Design the latch that holds a helmet's visor down on its chin plate. It turns on a 4 mm rivet in the chin plate and enters a 5 mm hole in an eye, a 3 mm thick plate on the visor, 38 mm from the rivet. The hole's axis lies square to the line between them, 2.2 mm above the chin plate's surface at the rivet. A pull of 105 N on the visor, along that line, must neither open the latch nor bend it for good. A finger swings it clear, outdoors and in rain, and 600 are made a year.

A straight pin in the eye could be worked out by the pull. Here the bill is an arc of 38 mm radius about the rivet, so the force runs almost through the rivet. At 105 N the bow gives and tilts the bill by about 3°, which would turn the hook out if the eye had no friction. A coefficient of 0.05 holds it, and even oiled steel has about 0.1. The bill reaches 28° past the eye, about 17 mm beyond its plate.

Wire of 3 mm leaves 1 mm all round in the hole. The bow that brings the wire back has a 6 mm radius and stands 19 mm off the line of pull. Its stress is 105 × 19 / 2.65 ≈ 750 MPa, about 930 at the inside of the bend, and 940 with the direct pull. That calls for hardened spring steel. Bare, it rusts in rain, so the hook must be oiled when it is fitted, and dried and oiled again after wet use.

All bends lie in one plane and are made in annealed wire, which is hardened afterwards. The loop wraps 275° round the rivet with a 2.1 mm inside radius. Chamfered ends ease the bill into the eye.

The model, in CadQuery:

```python
"""Chin hook. The origin is on the rivet's axis in the wire's middle plane, 2.2 mm above the chin plate; the eye lies towards +Y."""

import math
import cadquery as cq

WIRE, WIRE_CHAMFER, REACH, BOW_R, LOOP_R, LOOP = 3, 0.5, 38, 6, 3.6, 275  # LOOP: degrees round the rivet
CHIN_BILL = (28, 24)  # degrees past the eye, and before it
HOOK_SHANK = math.sqrt((REACH - BOW_R) ** 2 - (BOW_R + LOOP_R) ** 2)
BOW_TURN = 90 + math.degrees(math.atan2(BOW_R + LOOP_R, HOOK_SHANK))


def polar(radius, degrees, centre=(0, 0)):
    """The point at this radius and angle about a centre."""
    a = math.radians(degrees)
    return centre[0] + radius * math.cos(a), centre[1] + radius * math.sin(a)


def hook_start(past):
    """The tip of a bill that ends so many degrees past the eye, and the way the wire runs from there."""
    return polar(REACH, 90 - past), polar(1, 180 - past)


def hook(past, before):
    tip, heading = hook_start(past)
    bill_end = 90 + before
    bow_centre = polar(REACH - BOW_R, bill_end)
    bow_end = bill_end + BOW_TURN
    loop_start = bow_end + 180
    path = (
        cq.Workplane("XY")
        .moveTo(*tip)
        # bill
        .threePointArc(polar(REACH, 90 + (before - past) / 2), polar(REACH, bill_end))
        # bow
        .threePointArc(
            polar(BOW_R, bill_end + BOW_TURN / 2, bow_centre),
            polar(BOW_R, bow_end, bow_centre),
        )
        # shank
        .lineTo(*polar(LOOP_R, loop_start))
        # loop round the rivet
        .threePointArc(polar(LOOP_R, loop_start - LOOP / 2), polar(LOOP_R, loop_start - LOOP))
    )
    return (
        cq.Workplane(cq.Plane(origin=(*tip, 0), xDir=(0, 0, 1), normal=(*heading, 0)))
        .circle(WIRE / 2)
        .sweep(path)
        .faces("%PLANE")
        .edges()
        .chamfer(WIRE_CHAMFER)
    )


result = hook(*CHIN_BILL)
```
